Floor of a small indoor rover; one a year, on a 220 mm printer bed. Datum: middle of the top face, x left, y rear, in mm. A 196 square frame with 5 mm walls is glued on top, located by 2 mm dowels at (95.5, 60) and (-95.5, -60). Four wheel drives hang below: M3 at x ±70.5, y ±54.5 and ±75.5; 2.9 mm pegs, 2.5 long, at x ±78, y ±52.5 and ±77.5, must square each axle within 0.25 degrees. A wheel may carry 9 N.

M3 fixings on top: (±32, -71.5), (-79.5, 61), (-11.5, 61), x -65 and -24 at y 23.5 and 58.5, (37, -15), (70.5, 3), (-64.5, -26.4), (-34.5, -45.6), (-51, -3.6), (-21, -3.6), and the computer's at x 13.5 and 84.5, y -20.5 and 87.5. Its 32 mm fan, 16 up at (49, 43.5), needs outside air. An M3 x 20 levelling screw at (7, -33), with a head 2.5 thick and a 2.4 mm lock nut below it, has its head's top 52 up, ±4. Motor leads rise near (5, -58), (-74, 85) and (-49, 85). A 1.8 mm cable tie holds the charging lead to the floor at (0, 60).

Everything is fixed to this plate, so it is one flat PETG print, 198 mm square, with a 1 mm margin round the frame. It is 5 mm thick to take 4 mm heat-set inserts from either face. Under the top inserts a 3.2 mm relief runs through, so a slightly long screw doesn't bottom.

The peg holes are drilled to 3.0 mm, because printed holes vary by more than the 0.1 mm play. With pegs 25 mm apart, that play allows 0.23 degrees.

A round duct, 32 mm inside, rises 15 mm to end 1 mm below the cooler. Five slots in the floor feed it, and its wall keeps leads out of the fan.

The levelling post is 39 mm high. Higher than 43, the lock nut would stop the head from going down 4 mm; lower than 37.5, the raised screw would start to leave its insert. The post tapers from 14 to 10 mm. Lead holes are 12 and 13 mm, and a 10 mm grid of 2.2 mm holes takes cable ties.

The part in build123d (millimetres):

```python
"""Base plate. Origin: the middle of its underside, 5 mm below the datum on the top face."""

import math
from build123d import *

M3_CLEAR = 3.4
INSERT_D, INSERT_L, INSERT_RELIEF = 4.0, 4.0, 3.2  # M3 heat-set insert
LEAD_IN = 0.4
WHEELBASE = 130
TRAY = 196
WALL = 5
CORNER_R = 5
BASE, BASE_T = 198, 5
GRID, GRID_D, GRID_COLUMNS, GRID_ROWS, GRID_FRONT = 10, 2.2, 18, 5, -80  # the open floor at the front has a grid of holes for ties
DOWEL_D, DOWEL_L, DOWEL_PLAY = 2, 6, 0.2  # they locate the frame while its glue sets
DOWELS = [(side * (TRAY - WALL) / 2, side * 60) for side in (-1, 1)]
FRONT_HOLE, FRONT_HOLE_D = (5, -58), 13
REAR_HOLES, REAR_HOLE_D = [(-74, 85), (-49, 85)], 12
DUCT_WALL, DUCT_GAP, VENT_W, VENT_PITCH = 2, 1, 3.4, 5.5  # the computer's fan draws through the base
LIP_T = 1.6
POCKET_T = 12.7
BACK_T = 2
CAM_BACK_Y = -TRAY / 2 + LIP_T + POCKET_T
POST = 7
POST_GAP = 80
POST_Y = CAM_BACK_Y + BACK_T + 0.2
FOOT_W = 14
BRACKET_SCREWS = [(x, POST_Y + 10) for x in (-32, 32)]
LEVEL_AT, LEVEL_POST_D, LEVEL_POST_H = (7, -33), (14, 10), 39
LEVEL_SCREW_L = 20
DECK_X = -45.5
HINGE_Y = 70
HINGE_SCREWS = [(x, -9) for x in (-34, 34)]
CELL_PITCH = 19.2
TWIN_AT = (-49.5, -36)
SINGLE_AT = (-36, -3.6)  # third cell
HOLDER_SCREW_X = 15
CARRIER_Y = (-64, 14)
CARRIER_FRONT_END = -19
TWIN_SCREWS = [(-HOLDER_SCREW_X, CELL_PITCH / 2), (HOLDER_SCREW_X, -CELL_PITCH / 2)]
SINGLE_SCREWS = [(-HOLDER_SCREW_X, 0), (HOLDER_SCREW_X, 0)]
FACE_X = 88
PAD_SCREW_Z = -17.5
PAD_SCREW_X = 10.5
PEG_D = 3
PEG_L = 2.5
PEG_X = 12.5
PEG_Z = -10
PEG_HOLE_L, PEG_HOLE_TIP = PEG_L + 0.5, 0.9
CORNERS = {"front right": (-1, -1), "front left": (1, -1), "rear right": (-1, 1), "rear left": (1, 1)}
PC_AT = (49, 33.5)
PC_POST = 25
PC_HOLES = [(sx * 35.5, sy * 54) for sx in (-1, 1) for sy in (-1, 1)]
COOLER_Y, COOLER_H, FAN_D, FAN_Y = 3, 9, 32, 7  # it blows forward, out from under the board
LEAD_TIE_Y = 60
DRIVER_AT = (-44.5, 41)
DRIVER_HOLES = [(sx * 20.5, sy * 17.5) for sx in (-1, 1) for sy in (-1, 1)]
CONVERTER_AT = (50, -6)
CONVERTER_HOLES = [(-13, -9), (20.5, 9)]
MIN_Z = (Align.CENTER, Align.CENTER, Align.MIN)


def shifted(points, by):
    return [(x + by[0], y + by[1]) for x, y in points]


TOP_INSERTS = (BRACKET_SCREWS + shifted(HINGE_SCREWS, (DECK_X, HINGE_Y)) + shifted(TWIN_SCREWS, TWIN_AT)
               + shifted(SINGLE_SCREWS, SINGLE_AT) + shifted(DRIVER_HOLES, DRIVER_AT) + shifted(CONVERTER_HOLES, CONVERTER_AT)
               + shifted(PC_HOLES, PC_AT))
PAD_INSERTS = [(sx * (FACE_X + PAD_SCREW_Z), sy * WHEELBASE / 2 + dy) for sx, sy in CORNERS.values() for dy in (-PAD_SCREW_X, PAD_SCREW_X)]
PEG_HOLES = [(sx * (FACE_X + PEG_Z), sy * WHEELBASE / 2 + dy) for sx, sy in CORNERS.values() for dy in (-PEG_X, PEG_X)]
FAN_AT = (PC_AT[0], PC_AT[1] + COOLER_Y + FAN_Y)


def round_bar(d, z0, z1, at=((0, 0),), mode=Mode.ADD):
    """Upright cylinders from z0 to z1, in the part that is being built."""
    with Locations(*[(x, y, z0) for x, y in at]):
        Cylinder(d / 2, z1 - z0, align=MIN_Z, mode=mode)


taken = [(p, 5) for p in TOP_INSERTS + PAD_INSERTS + PEG_HOLES] + [(p, FRONT_HOLE_D / 2 + 3) for p in [FRONT_HOLE, LEVEL_AT, *REAR_HOLES]]
post_top = BASE_T + LEVEL_POST_H
grid = [(GRID * (i - (GRID_COLUMNS - 1) / 2), GRID_FRONT + GRID * j) for i in range(GRID_COLUMNS) for j in range(GRID_ROWS)]
# The grid is left out under the cells and the bracket
grid = [(x, y) for x, y in grid if not (x < CARRIER_FRONT_END and y > CARRIER_Y[0]) and not (abs(x) < POST_GAP / 2 + POST and y < POST_Y + FOOT_W)]
grid += [(side * GRID / 2, LEAD_TIE_Y) for side in (-1, 1)]  # for the charging lead's tie
with BuildPart() as plate:
    with BuildSketch():
        RectangleRounded(BASE, BASE, CORNER_R + (BASE - TRAY) / 2)
        with Locations(FRONT_HOLE):
            Circle(FRONT_HOLE_D / 2, mode=Mode.SUBTRACT)
        with Locations(*REAR_HOLES):
            Circle(REAR_HOLE_D / 2, mode=Mode.SUBTRACT)
    extrude(amount=BASE_T)
    chamfer(plate.edges().filter_by(Plane.XY), LEAD_IN)
    round_bar(DOWEL_D + DOWEL_PLAY, BASE_T - DOWEL_L / 2, BASE_T, DOWELS, Mode.SUBTRACT)
    round_bar(INSERT_RELIEF, 0, BASE_T, TOP_INSERTS, Mode.SUBTRACT)
    round_bar(INSERT_D, BASE_T - INSERT_L, BASE_T, TOP_INSERTS, Mode.SUBTRACT)
    round_bar(INSERT_D, 0, INSERT_L, PAD_INSERTS, Mode.SUBTRACT)
    round_bar(GRID_D, 0, BASE_T, [g for g in grid if all(math.dist(g, p) > room for p, room in taken)], Mode.SUBTRACT)
    round_bar(PEG_D, 0, PEG_HOLE_L, PEG_HOLES, Mode.SUBTRACT)
    with Locations(*[(x, y, PEG_HOLE_L) for x, y in PEG_HOLES]):
        Cone(PEG_D / 2, 0, PEG_HOLE_TIP, align=MIN_Z, mode=Mode.SUBTRACT)
    # A duct brings the fan cool air from under the base, and keeps leads out of it
    round_bar(FAN_D + 2 * DUCT_WALL, BASE_T, BASE_T + PC_POST - COOLER_H - DUCT_GAP, [FAN_AT])
    round_bar(FAN_D, BASE_T, BASE_T + PC_POST, [FAN_AT], Mode.SUBTRACT)
    with BuildSketch():
        with Locations(FAN_AT):
            with GridLocations(VENT_PITCH, 0, 5, 1):
                Rectangle(VENT_W, FAN_D)
            Circle(FAN_D / 2 - 1, mode=Mode.INTERSECT)
    extrude(amount=BASE_T, mode=Mode.SUBTRACT)
    # Post for the lidar's level screw
    with Locations((*LEVEL_AT, BASE_T)):
        Cone(LEVEL_POST_D[0] / 2, LEVEL_POST_D[1] / 2, LEVEL_POST_H, align=MIN_Z)
    round_bar(INSERT_D, post_top - INSERT_L, post_top, [LEVEL_AT], Mode.SUBTRACT)
    round_bar(M3_CLEAR, post_top - LEVEL_SCREW_L, post_top, [LEVEL_AT], Mode.SUBTRACT)

result = plate.part
```
